- The metal centre of a heavy cart's driven wheel, between its tyre and its shaft.
- Tyre: bought, 300 x 120 mm, on a steel band of 250 mm bore, pressed on with 0.25 mm interference.
- Shaft, measured from the wheel's middle: ground to 65.05 mm (r6, 65.041 to 65.060) from -60 to +36, then tapering to 63 mm by +59. An 80 mm collar stops the hub at -60, and an 80 mm spacer bears on it at +60.
- Key: 18 x 11 x 90, DIN 6885.
- Load: 34 kN, always upward from the floor while the wheel turns; torque 1,200 N m, in both directions.
- The wheel must not work loose on its shaft.
- 200 a year.

The load travels round the hub and the torque reverses, so a sliding fit would knock on its key. The bore is 65 mm, 0.05 under the shaft, and is pressed on. That gives about 59 MPa over a 93.5 mm seat, which holds some 3.3 kN m by friction of 0.1. That is at the nominal sizes. The usual H7 bore won't do: at its largest, 65.03 mm, it grips the smallest shaft by only 0.011 mm and holds 0.7 kN m, less than the torque. The program draws no limits, so the bore must be ordered as 65 ±0.01 mm. The grip is then 0.031 to 0.07 mm, and holds at least 2 kN m. The key is a reserve.

Over the shaft's taper the bore is opened to 67 mm, as it couldn't grip there. A short cone at the other end starts the press.

Turned from solid, the core would keep 16 kg that carries little. Sand-cast steel leaves a 124 mm hub, a 28 mm web and a rim at least 18 mm thick. At 200 a year a pattern is affordable and a forging die is not. The pockets' walls lean 3 mm over their 46 mm depth so the pattern draws, and their corners have 8 mm radii.

The rim is turned to 250.25 mm for the tyre, with 1 mm chamfers.

The part in build123d (millimetres):

```python
"""Drive wheel core."""

from build123d import *

WHEEL_W = 120
CORE_D = 250
HALF_W = WHEEL_W / 2
BAND_FIT = 0.25
HUB_D, RIM_BORE, WEB_T, POCKET_LEAN, POCKET_R = 124, 214, 28, 6, 8
HUB_BORE, HUB_RELIEF = 65, 24
HUB_KEY = (18, 11, 90, 7, 4.4)
SIDES = (-1, 1)


def block(x0, x1, y0, y1, z0, z1, mode=Mode.ADD):
    with Locations(((x0 + x1) / 2, (y0 + y1) / 2, (z0 + z1) / 2)):
        Box(abs(x1 - x0), abs(y1 - y0), abs(z1 - z0), mode=mode)


def outline(*corners, plane=Plane.XY):
    """A polygon of corners (u, v) or (u, v, radius)."""
    if sum(a[0] * b[1] - b[0] * a[1] for a, b in zip(corners, corners[1:] + corners[:1])) < 0:
        corners = corners[::-1]
    with BuildSketch(plane) as face:
        Polygon(*[c[:2] for c in corners], align=None)
        for u, v, radius in (c for c in corners if len(c) == 3):
            fillet(face.vertices().sort_by_distance((u, v, 0))[0], radius)
    return face.sketch


def half_section(*corners):
    """The section of a round piece about Z, from corners (diameter, z) or (diameter, z, radius)."""
    return outline(*[(c[0] / 2, *c[1:]) for c in corners], plane=Plane.XZ)


def wheel_pocket(half, way, rise=0):
    """The section of the cast hollow between hub and rim, run on by rise past the wheel's face."""
    lean = POCKET_LEAN * rise / (half - WEB_T / 2)
    return half_section((HUB_D - lean, way * (half + rise)), (HUB_D + POCKET_LEAN, way * WEB_T / 2, POCKET_R),
                        (RIM_BORE - POCKET_LEAN, way * WEB_T / 2, POCKET_R), (RIM_BORE + lean, way * (half + rise)))


def wheel_core(half, *bore):
    seat = CORE_D + BAND_FIT
    with BuildPart() as core:
        revolve(half_section((seat - 2, half), (seat, half - 1), (seat, 1 - half), (seat - 2, -half), *bore))
        for way in SIDES:
            revolve(wheel_pocket(half, way), mode=Mode.SUBTRACT)
    return core.part


step = HALF_W - HUB_RELIEF
with BuildPart() as core:
    add(wheel_core(HALF_W, (HUB_BORE + 3, -HALF_W), (HUB_BORE, 1.5 - HALF_W), (HUB_BORE, step - 1), (HUB_BORE + 2, step), (HUB_BORE + 2, HALF_W)))
    block(-HUB_KEY[0] / 2, HUB_KEY[0] / 2, 0, HUB_BORE / 2 + HUB_KEY[4], -HALF_W, HALF_W, Mode.SUBTRACT)

result = core.part
```
